Half the housing of a hand-held pipette controller, meeting its counterpart at a flat seam; positions in mm run back and up from a point on the seam at the grip's base. The counterpart's screw holes lie at (20, 9), (-13.5, 54), (-34, 166.5) and (49.5, 112), and a board whose back is 7.4 mm from the seam has holes at (3.7, 116.5), (14.3, 67) and (23.1, 123.2). The seam halves a 42 x 2 mm socket flange in the 48 mm ball head at (-69, 169.5), leaning 18° and pulled down with 71 N, two 17 mm sliding triggers 26 mm apart about (-33, 103), falling 15° rearward, an upright 23 mm motor sleeve at x = 9 with flats 18 mm apart at front and back, a 5 x 7 mm charge socket at x = -19 and a 44 x 20.5 mm cell under the back's lid. A 9.5 mm silicone band runs round ball and back, sunk 0.6 mm into the wall and held by four 3 mm pegs on each side; 20,000 a year, wiped with ethanol.

Nearly everything inside is cut in half by the seam, so it can all be laid into this shell from one side. ABS is injection-moulded with a straight pull across the seam. The trigger and charging holes are half in each shell, so they need no slides.

Walls are 2 mm, and 1.4 mm under the band. Ribs are 1.2 mm at the seam, and 0.6° of draft on each side thickens them to about 1.5 mm at the wall. That is 75% of the wall, where 60% is the usual limit, so sink marks can show outside. Before the mould is cut, the ribs must be thinned to 0.9 mm at the seam, which makes them 1.2 mm at the wall. Only the floor under the cell stays as it is: the lid's catches hook under its edge, which their lead-in already cuts to 0.5 mm, and the band hides nearly all of its sink marks.

- **Seam:** a lip 0.9 mm thick and 1.2 mm high enters the other half and lines the two up.
- **Screws:** 5 mm bosses with tapered pilots take 2.2 mm tapping screws. Three of them stop 7.4 mm from the seam and carry the board. At the foot the bosses' own walls are up to 1.9 mm thick, so sink marks can show there too. Before the mould is cut, a groove 0.6 mm deep must be added inside the wall round each foot, except under the band; it leaves 1.4 mm of wall.
- **Socket:** two curved ribs hold the flange. This half takes about 35 N, 1.7 mm from the wall. If only 33 mm of the rib bears, 6 x 35 x 1.7 / (33 x 1.2²) = 7.5 MPa, which ABS carries easily. With the rib thinned to 0.9 mm it is 13.4 MPa, still far below the 40 MPa or so at which ABS yields.
- **Motor:** two cradle ribs are cut 0.25 mm into the sleeve's outline, so they squeeze it and the motor cannot rattle.

The part in build123d (millimetres):

```python
"""Left shell."""

from functools import cache
from math import copysign, radians, tan
from build123d import *

ALONG_X, ALONG_Y = Rot(0, 90, 0), Rot(-90, 0, 0)
UP, DOWN = (Align.CENTER, Align.CENTER, Align.MIN), (Align.CENTER, Align.CENTER, Align.MAX)
WALL, RIB, DRAFT, PLAY = 2, 1.2, 0.6, 0.2
SLOPE = tan(radians(DRAFT))
BALL_R, COLLAR_Z = 24, -11
BAND_W = 9.5
GROOVE = 0.6
BAND_R = 530
HEAD = Pos(-69, 0, 169.5) * Rot(0, 18, 0)
TO_BACK = Pos(0, 0, -BAND_R) * Rot(0, 8, 0) * Pos(0, 0, BAND_R)
BACK = HEAD * TO_BACK
GRIP = [(-27, 0, 28.5, 0, 18), (-24, 54.5, 30, 42.5, 17), (-20.5, 98.5, 29.5, 70.5, 17), (-13.5, 121, 26, 85.5, 17),
        (-7.5, 130, 26.5, 95, 17), (-8, 135.5, 35.5, 101, 17), (-27, 140.5, 55, 95, 17.5)]
OVAL = [(0, 0), (0.002, 0.45), (0.08, 0.9), (0.27, 1.05), (0.5, 1.05), (0.73, 1.05), (0.92, 0.9), (0.998, 0.45), (1, 0)]
PLAN = [(-67, 0, -8.5), (-66.7, 21, -8.5), (-61, 18, -8), (-25, 20, -1.5), (25, 23, 0), (68, 21, -8.5), (71, 14, -9), (71.2, 17, -9), (71.5, 0, -9)]
CROWN_Z, CROWN_R, CROWN_ACROSS = 17.5, 205, 23
LID_FRONT, LID_CORNER, LID_BACK, LID_EDGE = -30, -20, 63, 7.2
LIP_H = 1.2
DECK_Z = 1.5
HOOKS = [(-21, -1, 0.8), (47, 1, 0.6)]
HOOK_W = 8
LEAD_IN = 0.7
CELL = (44, 20.5, 8.3)
CELL_X = 5
PEG_D = 3
PEG_Z = -2
PEGS = (0.19, 0.38, 0.58, 0.77)
SHELL_SCREWS = [Pos(20, 0, 9), Pos(-13.5, 0, 54), BACK * Pos(-41, 0, 7.5), BACK * Pos(58, 0, -5)]
PILOT = 1.75
BOSS_D = 5
JACK, JACK_NOSE, JACK_AT = (5, 7, 11), (4.8, 1.8), Pos(-19, 0, 2.1)  # socket for a 3.5 x 1.3 barrel plug; its nose reaches through the base
SOCKET_R = 19.6
FLANGE_R = 21
FLANGE_Z = -4
KEY_Y = 16.5
VALVES = Pos(-33, 0, 103) * Rot(0, 15, 0)
TRIGGER_D = 17
TRIGGER_PITCH = 26
STAGGER = 4
TRIGGER_L = 23.5
AXES = [(-s * STAGGER / 2, s * TRIGGER_PITCH / 2) for s in (1, -1)]
TRAVEL = 5
LUG_L = 24
LUG_W = 9
LUG_T = 2
BLOCK_X = TRIGGER_L + TRAVEL
FEET = [(3.5, 22.5), (26.5, -22.5)]
BOARD_T, BOARD_Y = 1.6, 5.8
BOARD_HOLES = [*((BLOCK_X + x, z) for x, z in FEET), (49, 34)]
PUMP = Pos(9, 0, 15) * Rot(0, 0, 180)
MOTOR_Z = 9.5
MOTOR_D = 20
MOTOR_FLATS = 15
BOOT_T = 1.5
CRADLES = (5, 19)


def at(frame, x=0, y=0, z=0):
    return (frame * Pos(x, y, z)).position


def turned(*profile):
    """A solid about Z from (radius, z) corners."""
    with BuildPart() as body:
        with BuildSketch(Plane.XZ):
            Polygon(*profile, align=None)
        revolve(axis=Axis.Z)
    return body.part


def post(d, z0, z1):
    """A round boss or core pin: d across at z0, and thicker by its draft at z1."""
    return turned((0, z0), (d / 2, z0), (d / 2 + abs(z1 - z0) * SLOPE, z1), (0, z1))


def rib(*corners, start=0):
    """A drafted rib on (x, z) corners that grows from y = start out to the wall; two corners give a rectangle."""
    if len(corners) == 2:
        (x0, z0), (x1, z1) = corners
        corners = (x0, z0), (x0, z1), (x1, z1), (x1, z0)
    with BuildPart() as body:
        extrude(Face(Wire.make_polygon([(x, start, z) for x, z in corners])), BALL_R, dir=(0, 1, 0), taper=-DRAFT)
    return body.part


def plan(inset, level=None):
    """Control points of the back's half outline, at one level or along the band's lower edge."""
    return [Vector(x + inset * (1 - 2 * s), y and y - inset, level or z + 0.8 * inset) for (x, y, z), (s, _) in zip(PLAN, OVAL)]


def grip_net(inset):
    """Control points of the grip's skin, moved inward by inset."""
    fronts = [Vector(r[0], 0, r[1]) for r in GRIP] + [at(BACK, *PLAN[0])]
    backs = [Vector(r[2], 0, r[3]) for r in GRIP] + [at(BACK, *PLAN[-1])]
    net = []
    for k, (*_, half) in enumerate(GRIP):
        front, back = (line[k] + (line[k + 1] - line[max(k - 1, 0)]).normalized().rotate(Axis.Y, turn) * inset for line, turn in ((fronts, 90), (backs, -90)))
        row = [front + (back - front) * s + Vector(0, share and half * share - inset, 0) for s, share in OVAL]
        net.append(row if k else [Vector(p.X, p.Y, inset + p.Y * SLOPE) for p in row])
    return net


def crown(inset):
    """The arched back."""
    return Pos(0, 0, CROWN_Z - CROWN_R) * ALONG_Y * Solid.make_torus(CROWN_R - CROWN_ACROSS, CROWN_ACROSS - inset)


def band_zone(low, high):
    """All that lies between two heights over the band's middle line."""
    return Pos(0, 0, -BAND_R) * ALONG_Y * turned((BAND_R + low, -30), (BAND_R + high, -30), (BAND_R + high, 30), (BAND_R + low, 30))


def lid_zone(gap):
    with BuildPart() as zone:
        with BuildSketch(Plane.XZ):
            Polygon((LID_CORNER + gap, LID_EDGE - 1), (LID_CORNER + gap, 0), (LID_BACK - gap, 0), (LID_BACK - gap, CROWN_Z + 1), (LID_FRONT + gap, CROWN_Z + 1), align=None)
        extrude(amount=BALL_R, both=True)
        add(band_zone(LID_EDGE, 30), mode=Mode.INTERSECT)
    return zone.part


def back_wall(inset):
    """The back's outline as an upright solid."""
    with BuildPart() as body:
        loft([Face(Wire([Edge.make_bezier(*row), Edge.make_line(row[-1], row[0])])) for row in (plan(inset, -20), plan(inset, 12))])
        mirror(about=Plane.XZ)
    return body.part


@cache
def hull(inset):
    """The +Y half of grip, back and ball, solid."""
    edge, top = ([at(BACK, *p) for p in plan(inset, level)] for level in (None, CROWN_Z + 1))
    net = grip_net(inset) + [edge]
    skins = [Face.make_bezier_surface(net), Face.make_bezier_surface([edge, top])]
    ends = [Face(Wire([Edge.make_bezier(*row), Edge.make_line(row[-1], row[0])])) for row in (net[0], top)]
    seam = Face(Wire([e for f in skins + ends for e in f.edges() if abs((e @ 0.5).Y) < 0.001]))
    body = Solid(Shell(skins + ends + [seam])).fix()
    with BuildPart() as half:
        add(body)
        add(BACK * band_zone(3, 40).cut(crown(inset)), mode=Mode.SUBTRACT)
        with Locations(HEAD):
            Sphere(BALL_R - inset, arc_size3=180, align=None)
    return half.part


def band_seat(depth):
    return (TO_BACK * back_wall(depth)).fuse(Solid.make_sphere(BALL_R - depth))


def pegs():
    """Where the band's pegs pass the inside of the +Y wall."""
    wall = Edge.make_bezier(*plan(WALL))
    return [Pos(p.X, p.Y, PEG_Z) * ALONG_Y for p in wall.positions(PEGS)]


def lip(outer, inner, height):
    """A strip along the seam between two insets; it stops short of the band."""
    faces = [hull(inset).faces().filter_by(Plane.XZ)[0] for inset in (outer, inner)]
    with BuildPart() as strip:
        extrude(faces[0].cut(faces[1]).faces(), height, dir=(0, 1, 0))
        add(HEAD * band_zone(-8 + (height > 0), 8 - (height > 0)), mode=Mode.SUBTRACT)
        with Locations(HEAD * Pos(BALL_R + 4, 0, 0)):  # a square end under the neck
            Box(24 - (height > 0), 10, 20, align=DOWN, mode=Mode.SUBTRACT)
    return strip.part


def motor_section(grow, z0, z1):
    with BuildPart() as body:
        with BuildSketch(Plane.XY.offset(z0)):
            Circle(MOTOR_D / 2 + grow)
            Rectangle(MOTOR_FLATS + 2 * grow, 30, mode=Mode.INTERSECT)
        extrude(amount=z1 - z0)
    return body.part


def seam_openings():
    """Trigger holes and the charge socket's hole, half in each shell."""
    holes = [VALVES * Pos(x + 8, 0, z) * ALONG_X * Solid.make_cylinder(TRIGGER_D / 2 + PLAY, TRIGGER_L - 4) for x, z in AXES]
    return holes + [JACK_AT * Pos(0, 0, -4) * Solid.make_cylinder(JACK_NOSE[0] / 2 + PLAY, 5)]


def shell_ribs():
    """The ribs that both shells have."""
    stop, bay, tail = TRIGGER_L - LUG_T - 0.4, LID_FRONT - 2, LID_BACK + 0.5
    with BuildPart() as ribs:
        for z, bore in ((FLANGE_Z - RIB - 0.35, SOCKET_R + 0.1), (FLANGE_Z + WALL + 0.35, KEY_Y - 1.5)):  # hold the head socket
            add(HEAD * rib((-BALL_R, z), (FLANGE_R + 1, z + RIB)).cut(Pos(0, 0, -10) * Solid.make_cylinder(bore, 20)))
        with Locations(HEAD * Pos(0, 0, FLANGE_Z + 1)):
            Box(3 + PLAY, 2 * KEY_Y + 3.5, 6, align=UP, mode=Mode.SUBTRACT)  # keyway
        for x, z in AXES:  # guide the triggers
            add(VALVES * Pos(x, 0, z) * rib((stop - RIB, -LUG_L / 2), (stop, LUG_L / 2)))
            add(VALVES * Pos(x, 0, z + copysign(10, z)) * rib((stop - 0.5, -RIB / 2), (stop + TRAVEL + 1.5, RIB / 2), start=LUG_W / 2 + PLAY))
        for z in CRADLES:
            add(Pos(at(PUMP, 0, 0, MOTOR_Z + z)) * rib((-13, -RIB / 2), (25, RIB / 2)).cut(motor_section(BOOT_T - 0.25, -2, 2)))
        for z, x, y in ((5, JACK[0] + PLAY, JACK[1] + PLAY), (JACK[2] + 0.1, JACK[0] + PLAY, 4.6)):  # pocket of the charge socket
            add(JACK_AT * rib((-9, z), (4, z + RIB)).cut(Pos(-x / 2, -y / 2, 0) * Solid.make_box(x, y, 20)))
        add(JACK_AT * Pos(0, 0, JACK[2] + 1) * rib((-RIB / 2, 0), (RIB / 2, 6), start=2.6))  # gusset against the plug's push
        add(BACK * rib((bay - RIB, DECK_Z - RIB), (bay - RIB, 20), (bay, 20), (bay, DECK_Z), (tail, DECK_Z), (tail, 9), (tail + RIB, 9), (tail + RIB, DECK_Z - RIB)))  # the cell's bay
        for side in (-1, 1):  # locate the cell
            end, flank = CELL_X + side * (CELL[0] / 2 + 1.1), CELL_X + side * 12
            add(BACK * rib((end - RIB / 2, DECK_Z - 1), (end + RIB / 2, DECK_Z + 1.8)))
            add(BACK * rib((flank - RIB / 2, DECK_Z - 1), (flank + RIB / 2, DECK_Z + 3), start=CELL[1] / 2 + PLAY))
        for x, out, _ in HOOKS:  # slots for the lid's catches
            with BuildSketch(Plane(BACK * Pos(x, 0, DECK_Z) * Rot(90, 0, 0))):
                Polygon(*((out * u, z) for u, z in ((-2, -2), (0, -2), (0, -LEAD_IN), (2 * LEAD_IN, LEAD_IN), (-2, LEAD_IN))), align=None)
            extrude(amount=HOOK_W / 2 + PLAY, both=True, mode=Mode.SUBTRACT)
        with Locations(BACK * Pos(37, 0, DECK_Z)):  # way to the cell's plug
            Box(13, 16, 5, mode=Mode.SUBTRACT)
    return ribs.part


def half_shell(bosses, seam_lip, mode):
    with BuildPart() as shell:
        add(hull(0))
        fillet(shell.faces().sort_by(Axis.Z)[0].edges().sort_by(SortBy.LENGTH)[-1], 1)
        add(hull(WALL).cut(shell_ribs(), *bosses), mode=Mode.SUBTRACT)
        add(seam_lip, mode=mode)
        add(HEAD * band_zone(-BAND_W / 2, BAND_W / 2).cut(band_seat(GROOVE)), mode=Mode.SUBTRACT)
        add([BACK * lid_zone(0), *seam_openings(), *(BACK * p * post(PEG_D, -2, WALL + 1) for p in pegs())], mode=Mode.SUBTRACT)
        with Locations(HEAD * Pos(0, 0, COLLAR_Z)):
            Cylinder(BALL_R, 15, align=DOWN, mode=Mode.SUBTRACT)
    return shell.part


seats = SHELL_SCREWS + [VALVES * Pos(x, BOARD_Y + BOARD_T, z) for x, z in BOARD_HOLES]
boss = post(BOSS_D, 0, BALL_R).cut(post(PILOT - 0.4, BALL_R, 0))
with BuildPart() as shell:
    add(half_shell([p * ALONG_Y * boss for p in seats], lip(1.1, WALL, -LIP_H), Mode.ADD))
    mirror(about=Plane.XZ, mode=Mode.REPLACE)

result = shell.part
```
